The thinnest tube of a four-tube telescopic rod needs a slider on its inner end. Datum: that end of the tube, on its axis.

The tube is 19.05 mm outside; it is aluminium in some rods and steel in others. It runs inside a tube with a 22.4 mm bore. At full length the slider must stop against a bush in that tube's mouth, 24 mm long with a 19.3 mm bore and an end face 21.2 mm across. Up to 30 mm of length can be spared.

People pull on these rods: allow 500 N along the axis. A 500 N pull across the middle of the longest drawn rod puts 87 Nm into this joint. It moves slowly, without grease, since sitters touch the tubes. Twelve a year.

Between tube and bore there is only 1.7 mm all round, so this is a thin sleeve bonded onto the tube. Phenolic laminate slides dry on metal and takes glue well, which acetal doesn't. It is turned and bored in one chucking, so that bore and outside run true.

The bore is 19.29 mm, which leaves 0.24 mm for the bond; the outside is 22.05 mm, with 0.35 mm of play. The wall is 1.38 mm.

The length, 28 mm, comes from bending. At full length, sleeve and bush touch end to end and their middles are 26 mm apart: 87 Nm / 0.026 m = 3.3 kN. Over 22 × 28 mm that is 5.4 MPa on average; the edges will see more, and should be tested. The end stop lands on a ring of 28 mm², between the bore's chamfer and the edge of the bush's face, so 500 N presses it with 18 MPa. A small chamfer in the bore leads the tube in and holds the glue.

CAD program (build123d, mm):

```python
"""Core piston."""

from collections import defaultdict
from build123d import *

UNDER = (Align.CENTER, Align.CENTER, Align.MAX)
CORNER = 4
PITCH = {4: 0.7, 5: 0.8, 6: 1, 8: 1.25, 10: 1.5, 12: 1.75, 16: 2}
TAP_DRILL = {4: 3.3, 5: 4.2, 6: 5, 8: 6.8, 10: 8.5, 12: 10.2, 16: 14}
THREADS = {"tap": {d: (PITCH[d], TAP_DRILL[d]) for d in PITCH}, "fine": {8: (1, 7), 12: (1.5, 10.5), 22: (1, 21)}}  # pitch and tap drill
TUBE_D, TUBE_WALL = (38.1, 31.75, 25.4, 19.05), 1.5
PISTON_L = 28
BOND_GAP = 0.24
PISTON_PLAY = 0.35
HOLES = defaultdict(list)
DRILL_POINT = 0.3


def screw_holes(piece):
    """Cuts the piece's hole series into the part that is being built."""
    series = defaultdict(list)
    for hole in HOLES[piece]:
        series[(*hole[:4], hole.out)].append(Plane(hole.at, z_dir=hole.out))
    for (kind, d, depth, drilled, _), mouths in series.items():
        with Locations(mouths):
            if kind == "flush":
                Cone(d / 2 - depth, d / 2, depth, align=UNDER, mode=Mode.SUBTRACT)
            else:
                Cylinder(d / 2, depth, align=UNDER, mode=Mode.SUBTRACT)
            if drilled:
                drill = THREADS[kind][d][1] if kind in THREADS else d
                Cylinder(drill / 2, drilled, align=UNDER, mode=Mode.SUBTRACT)
                with Locations((0, 0, -drilled)):
                    Cone(0, drill / 2, DRILL_POINT * drill, align=UNDER, mode=Mode.SUBTRACT)


def outline(points, radius=CORNER):
    """A polygon with rounded corners."""
    turn = sum(a[0] * b[1] - a[1] * b[0] for a, b in zip(points, points[1:] + points[:1]))
    with BuildSketch() as sketch:
        Polygon(*(points if turn > 0 else points[::-1]), align=None)
        if radius:
            fillet(sketch.vertices(), radius)
    return sketch.sketch


def turned(points, piece=None):
    """A round piece from its half section, given as (diameter, z)."""
    with BuildPart() as part:
        with BuildSketch(Plane.XZ):
            add(outline([(d / 2, z) for d, z in points], 0))
        revolve(axis=Axis.Z)
        screw_holes(piece)
    return part.part


stage = 3

outside, seat = TUBE_D[stage - 1] - 2 * TUBE_WALL - PISTON_PLAY, TUBE_D[stage] + BOND_GAP

result = turned([(seat, 0), (outside, 0), (outside, PISTON_L), (seat + 1, PISTON_L), (seat, PISTON_L - 1)])
```
